- Holds a battery door shut: a quarter-turn latch on the door grips behind this part. 120 a year.
- Datum: the latch's axis, at the door's outer face.
- The door is 3 mm thick and should rest against the part when shut. Its edge is then 3 mm from the bulkhead.
- The latch's cam is 18 mm wide and reaches 27 mm from the axis. Its gripping face lies 15.6 mm behind the datum. Open, it points up or down; shut, it points at the bulkhead.
- The latch's housing extends 12 mm from the axis toward the bulkhead.
- The steel bulkhead's face is 31 mm from the axis, square to the door.
- Loads are by hand only. The door must not rattle much.

The part fills the space between door and cam. The door's inner face is 3 mm deep and the cam 15.6, so 12 mm plate leaves 0.6 mm of play: enough for the cam to turn after painting, and little enough to keep the door quiet. Paint on three faces takes about 0.2 mm of it, and plate can be rolled over size by more than the rest, so I measure the plate and use none over 12.2 mm.

I laser cut a plain strip of S355 and weld it to the bulkhead. It stands out 16 mm, which stops it 3 mm short of the latch's housing and gives the cam 12 mm of overlap.

The welds go across its two short ends only. A 4 mm fillet along the front would hold the door's edge about 1 mm off, more than the play, and one along the back would crowd the cam's tip, which stops 4 mm from the bulkhead. Two 12 mm welds of 3 mm throat are plenty: a pull of 300 N at the strip's free edge bends them with about 33 N/mm².

At 60 mm high it reaches 30 mm above and below the axis. The cam sweeps only 27, so it always swings in behind the long edge and can't catch on an end. The same strip is the door's stop, so the sheet rests on steel right beside the latch.

The model, in build123d:

```python
"""Latch keeper, drawn where it sits in the truck.

The latch's axis is at x = -196, z = 595, and the door's outer face at y = -420.
x runs toward the bulkhead, y into the truck and z up.
"""

from build123d import *

X, Y, Z = (1, 0, 0), (0, 1, 0), (0, 0, 1)
HALF = 420
BACK_WALL = (-165, -150)
TAB_T = 12
SHEET_T = 3
LATCH_AT = (-196, 595)


def outline(*corners):
    """A sketch through corners (u, v) or (u, v, radius)."""
    with BuildSketch() as s:
        Polygon(*[c[:2] for c in corners], align=None)
        for c in corners:
            if len(c) > 2 and c[2]:
                fillet(s.vertices().sort_by_distance((c[0], c[1], 0))[0], c[2])
    return s.sketch


def rect(u0, u1, v0, v1, r=0):
    return outline((u0, v0, r), (u1, v0, r), (u1, v1, r), (u0, v1, r))


def pad(axis, sketch, start, end, mode=Mode.ADD):
    """Extrudes along X, Y or Z; the sketch's u and v are (y, z), (x, z) or (x, y)."""
    start, end = sorted((start, end))
    plane = {X: Plane.YZ.offset(start), Y: Plane.XZ.offset(-start), Z: Plane.XY.offset(start)}[axis]
    extrude(plane * sketch, end - start, dir=axis, mode=mode)


with BuildPart() as p:
    pad(Y, rect(BACK_WALL[0] - 16, BACK_WALL[0], LATCH_AT[1] - 30, LATCH_AT[1] + 30), SHEET_T - HALF, SHEET_T + TAB_T - HALF)

result = p.part
```
